Each of the six folding arms on a cleaning drone needs a hand-worked second lock that also holds the arm when folded, which makes 900 a year. It swings on an M5 bolt in the arm's outer half and catches an upright 5 mm pin in the inner half; bolt and pin are 110.5 mm apart with the arm spread and 92.5 mm apart when folded, and the pin reaches 4.5 mm above the lock's underside. Outdoors and wet, it must resist 6 N m about the arm's hinge when spread, where its line of force passes 14 mm from the hinge, and 20 N at a motor 376 mm from the hinge when folded, where it passes 29 mm from it.

Spread, the stay is pulled with 6 / 0.014 = 430 N. Folded, it is pulled with 20 × 376 / 29 = 260 N. A flat laser-cut plate of 6061, 2.28 mm thick, takes both and is thinner than the pin's free height.

Two notches, 5.3 mm wide, lie 110.5 and 92.5 mm from the pivot and open on the same edge. Each is an arc about the pivot, so the pin's force points at the pivot and doesn't turn the stay open.

The weakest place is the 6.35 mm of metal behind a notch, where the force runs 5.8 mm off centre. The 430 N give 163 MPa in bending and 30 MPa directly, against a yield near 275 MPa. To get that width the back edge stands 9 mm from the centre line, while the open edge needs only 5.5 mm. The outer corners are rounded for bare hands. The corners at the notches' mouths and the cut edges are drawn sharp, so the plate must be deburred all round.

The part in CadQuery (millimetres):

```python
"""Arm stay. It swings on the M5 bolt in the arm's outer half. The outer notch is a second lock for the spread arm; the inner one holds it folded against 20 N at the motor."""

import math
import cadquery as cq

PLATE = 2.28
PIN_OFFSET = 14
TONGUE_BOLT = 79.5
STAY_PIN_Z = -31
STAY_BACK, STAY_FRONT, STAY_NOTCH = 9, 5.5, 5.3
FOLD_ANGLE = 115  # as far as the next arm lets it go


def turned(x, y, degrees):
    a = math.radians(degrees)
    return x * math.cos(a) - y * math.sin(a), x * math.sin(a) + y * math.cos(a)


STAY_CATCHES = [cq.Vector(TONGUE_BOLT, -PIN_OFFSET) - cq.Vector(*turned(STAY_PIN_Z, -PIN_OFFSET, -a)) for a in (0, FOLD_ANGLE)]

end = STAY_CATCHES[0].Length + STAY_BACK
part = (
    cq.Workplane("XY")
    .polyline([(-STAY_FRONT, -STAY_FRONT), (end - 40, -STAY_BACK), (end, -STAY_BACK), (end, STAY_FRONT), (-STAY_FRONT, STAY_FRONT)])
    .close()
    .extrude(PLATE)
    .edges("|Z and <X").fillet(5)
    .edges("|Z and >X and <Y").fillet(5)
    .edges("|Z and >X and >Y").fillet(3)
)
part = part.cut(cq.Workplane("XY").circle(STAY_NOTCH / 2).extrude(PLATE))

# notches curve about the pivot and run out through the front edge
for catch in STAY_CATCHES:
    radius = catch.Length
    inner, outer = radius - STAY_NOTCH / 2, radius + STAY_NOTCH / 2
    notch = (
        cq.Workplane("XY")
        .moveTo(inner, 0)
        .threePointArc((radius, -STAY_NOTCH / 2), (outer, 0))
        .threePointArc(turned(outer, 0, 3), turned(outer, 0, 6))
        .lineTo(*turned(inner, 0, 6))
        .threePointArc(turned(inner, 0, 3), (inner, 0))
        .close()
        .extrude(PLATE)
    )
    part = part.cut(notch)

result = part
```
